This piece closes the bottom of an oil diffusion pump and boils its oil. Take z = 0 at the face where a flat heater plate, 104 mm across, presses from below with 800 W.

- Barrel: stainless tube, 122 mm outside, bored 119 up to z = 3 and 118 above. The joint must be vacuum-tight.
- Jet stack: its foot ring, bore 111 and outside 114, stands at z = 3 and must be centred. A 3 mm notch in the ring, open from z = 3 to 7, must be held towards the foreline.
- Two inner chimneys end at z = 8.6; oil needs at least 0.5 mm under them. The inner one has a 33 mm bore.
- On the axis, an M8 heater stud reaches up to z = 8, and an M6 tie rod comes down to z = 20.

Above is vacuum and 150 mL of oil at 220 °C; below is air. We need 200 a year.

Flatness under heat decides the material. Across 8 mm of mild steel, 800 W through the pad makes about 15 K and bows it 0.03 mm; stainless would bow about 0.13 mm. Atmosphere adds only about 7 MPa in the middle and some 30 MPa in the thin rim.

It is turned from 35 mm plate, because the slag threads in bar run along the axis and could leak right through the floor. The rim, 118.9 mm across, is 1.5 mm thick so that the weld goes right through, and it bears on the barrel's shoulder. The heater's pad stands 1.5 mm below the rim, so it can be faced after welding.

A 110.4 mm step centres the stack's foot with 0.3 mm a side, and has a 2 mm lead-in. A 2.5 mm hole in its side takes a pin for the notch.

Both threads must be blind, and 8 mm has no room for them. A 14 mm post rises to z = 30, leaving 5.4 mm between the holes as drawn, with flat ends. The 118° drill points take 2.0 and 1.5 mm of that, so 1.9 mm of solid steel keeps the vacuum; neither hole may be drilled deeper. An 11 mm funnel at its top guides the tie rod in from above.

CAD program (build123d, mm):

```python
"""Boiler floor. Boiler plate, which bows little under its heat. Its thin rim is welded right through, and its step centres the jet stack."""

from build123d import *

SLIP = 0.1
EDGE = 0.4
FLOOR_T = 8
FLOOR_PAD = 1.5
FLOOR_RIM = 1.5
FLOOR_BORE = 119
POST_D = 14
POST_H = 30
FLOOR_LEDGE = FLOOR_PAD + FLOOR_RIM
FLOOR_LEAD = 2
KEY_D = 2.5
KEY_IN = 5
KEY_UP = 1.5
STUD_TAP = 9
TIE_TAP = 12
TIE_FUNNEL = 11
PLATEN_D = 104
JET_WALL = 1.5
JET_PLAY = 0.6
BELL_D = 114
STEP_D = BELL_D - 2 * JET_WALL - JET_PLAY
TIE_M = 6
DOWN = (Align.CENTER, Align.CENTER, Align.MAX)
FLIP, ALONG_X = Rot(X=180), Rot(Y=90)
PITCH = {3: 0.5, 4: 0.7, 5: 0.8, 6: 1, 8: 1.25, 10: 1.5}
CORE = {3: 2.5, 4: 3.3, 5: 4.2, 6: 5, 8: 6.8, 10: 8.5}


def half_section(*corners):
    """The sketch of a turned piece, from corners (diameter, z) or (diameter, z, chamfer)."""
    with BuildSketch(Plane.XZ) as sketch:
        with BuildLine():
            Polyline([(d / 2, z) for d, z, *_ in corners], close=True)
        make_face()
        for d, z, size in (corner for corner in corners if len(corner) == 3):
            chamfer(sketch.vertices().sort_by_distance((d / 2, z, 0))[0], size)
    return sketch.sketch


def drilled_depth(m, thread):
    return thread + 1.6 * PITCH[m]


def tapped(m, thread, core=None, depth=None):
    """A blind thread and its core hole, down from the current locations."""
    Cylinder(m / 2, thread, align=DOWN, mode=Mode.SUBTRACT)
    Cylinder((core or CORE[m]) / 2, depth or drilled_depth(m, thread), align=DOWN, mode=Mode.SUBTRACT)


def countersink(d):
    Cone(0, d / 2, d / 2, align=DOWN, mode=Mode.SUBTRACT)


def radial(d, z, angles):
    """Places on a round wall, their z pointing outward."""
    return [Rot(Z=angle) * Pos(d / 2, 0, z) * ALONG_X for angle in angles]


def pierce(places, d, depth=6):
    with Locations(places):
        Cylinder(d / 2, 2 * depth, mode=Mode.SUBTRACT)


KEY = radial(STEP_D, FLOOR_LEDGE + KEY_UP, [0])

rim = FLOOR_BORE - SLIP
with BuildPart() as part:
    revolve(half_section((0, 0), (PLATEN_D, 0), (PLATEN_D + 2 * FLOOR_PAD, FLOOR_PAD), (rim, FLOOR_PAD), (rim, FLOOR_LEDGE),
                         (STEP_D, FLOOR_LEDGE), (STEP_D, FLOOR_T, FLOOR_LEAD), (POST_D, FLOOR_T), (POST_D, POST_H, EDGE), (0, POST_H)))
    with Locations(FLIP):
        tapped(8, STUD_TAP)
    with Locations((0, 0, POST_H)):
        tapped(TIE_M, TIE_TAP)
        countersink(TIE_FUNNEL)
    pierce(KEY, KEY_D, KEY_IN)

result = part.part
```
